Two of these short shafts sit in each robot wrist, 600 a year. Each carries the tool drive between a mitre gear at one end and a spur gear at the other.

Distances in mm, from the point where its axis meets that of the opposite mitre gear:

- Mitre gear, bore 12, from 12 to 27, with a 4 wide key and a set screw of its own. The middle of its teeth lies at 12.9, on a radius of 12.9. Its thrust pushes it away from the datum.
- Bearings 12 by 24 by 6, at 27 to 33 and at 52 to 58. Their inner rings measure 15.8 outside.
- Between the bearings the housing's bore is 20.
- Spur gear, bore 12, from 58 to 70, with a 4 wide key; it must not come off.
- A cover begins at 74.5.
- The opposite shaft keeps clear up to 12.
- Peak torque 4.2 N m, reversing, at 2700 rpm, in grease.

Everything on this shaft has a 12 mm bore, so the only thing that can fix places along it is a collar in the middle. It is 15 mm across, from 33 to 52 mm. Both bearings are pressed up to it from their own ends. It touches only their inner rings and runs 2.5 mm clear of the housing. The mitre gear's thrust goes through the first bearing's ring straight into it. The gear's set screw keeps it from sliding back.

The bearing seats are 12.01 mm for a tight fit. Under the gears the shaft is 11.98 mm, so they slide on. A clip in a 10 mm groove at 70 mm keeps the spur gear on, and the end at 73.3 mm stays 1.2 mm short of the cover.

The key seats are the weak places. Counting only the 9.5 mm left beside them, 4.2 N m makes 25 MPa in torsion. The mitre gear also overhangs its bearing: its teeth push sideways with 326 N, 12.1 mm from the inner end of its key seat at 25 mm. Those 3.9 N m add 47 MPa in bending, and the two together come to 64 MPa. Even doubled for the seat's sharp corners, C45 carries that without hardening, and the bearings bring their own hard tracks. It is turned on both sides of the collar, then milled for the keys.

The model, in CadQuery:

```python
"""Side shaft."""

import cadquery as cq

SLIP = 0.02  # off a keyed shaft
TIGHT = 0.01  # on a bearing's pressed seat
LEAD = 0.5  # lead-in chamfer

KEYS = {12: (4, 4, 2.5), 14: (5, 5, 3), 19: (6, 6, 3.5), 22: (6, 6, 3.5), 25: (8, 5, 3.1)}
BEARINGS = {"6001": (12, 28, 8), "6005": (25, 47, 12), "6811": (55, 72, 9), "6812": (60, 78, 10), "6901": (12, 24, 6), "71916": (80, 110, 16)}
CLIP_GROOVE = 10
CLIP_WIDTH = 1.3
CLIP_END = 3.3


def keyseat(shaft, middle, length):  # middle: along the shaft
    width, _, depth = KEYS[shaft]
    return (
        cq.Workplane("YZ", origin=(shaft / 2 - depth, 0, middle))
        .slot2D(length, width, 90)
        .extrude(shaft)
    )


MITRE_FRONT, MITRE_BACK = 12, 27  # z runs from the apex toward the hub
SHAFT_D = 12
MITRE_KEY = (SHAFT_D, 20, 10)


def plain_end(d, z):
    return [(d / 2 - LEAD, z), (d / 2, z + LEAD)]


def clip_end(d, z):
    """A shaft's end, from the groove of its clip at z."""
    return [
        (d / 2, z),
        (CLIP_GROOVE / 2, z),
        (CLIP_GROOVE / 2, z + CLIP_WIDTH),
        (d / 2, z + CLIP_WIDTH),
        (d / 2, z + CLIP_END - LEAD),
        (d / 2 - LEAD, z + CLIP_END),
    ]


SIDE_GEAR_FACE = (3, 12)  # from, to
POCKET_FLOOR = 58
SIDE_CLIP_Z = POCKET_FLOOR + SIDE_GEAR_FACE[1]
SIDE_KEYS = [MITRE_KEY, (SHAFT_D, POCKET_FLOOR + 6.5, 8)]
SIDE_COLLAR_D, SIDE_COLLAR_Z = 15, (MITRE_BACK + BEARINGS["6901"][2], POCKET_FLOOR - BEARINGS["6901"][2])  # both bearings are pressed up to it
SLIP_R = (SHAFT_D - SLIP) / 2
TIGHT_R = (SHAFT_D + TIGHT) / 2
SIDE_SHAFT_OUTSIDE = [
    *plain_end(SHAFT_D - SLIP, MITRE_FRONT),
    (SLIP_R, MITRE_BACK),
    (TIGHT_R, MITRE_BACK + LEAD),
    (TIGHT_R, SIDE_COLLAR_Z[0]),
    (SIDE_COLLAR_D / 2, SIDE_COLLAR_Z[0]),
    (SIDE_COLLAR_D / 2, SIDE_COLLAR_Z[1]),
    (TIGHT_R, SIDE_COLLAR_Z[1]),
    (TIGHT_R, POCKET_FLOOR - LEAD),
    (SLIP_R, POCKET_FLOOR),
    *clip_end(SHAFT_D - SLIP, SIDE_CLIP_Z),
]

part = (
    cq.Workplane("XZ")
    .polyline([*SIDE_SHAFT_OUTSIDE, (0, SIDE_SHAFT_OUTSIDE[-1][1]), (0, SIDE_SHAFT_OUTSIDE[0][1])])
    .close()
    .revolve(360, (0, 0, 0), (0, 1, 0))
)
for key in SIDE_KEYS:
    part = part.cut(keyseat(*key))

result = part
```
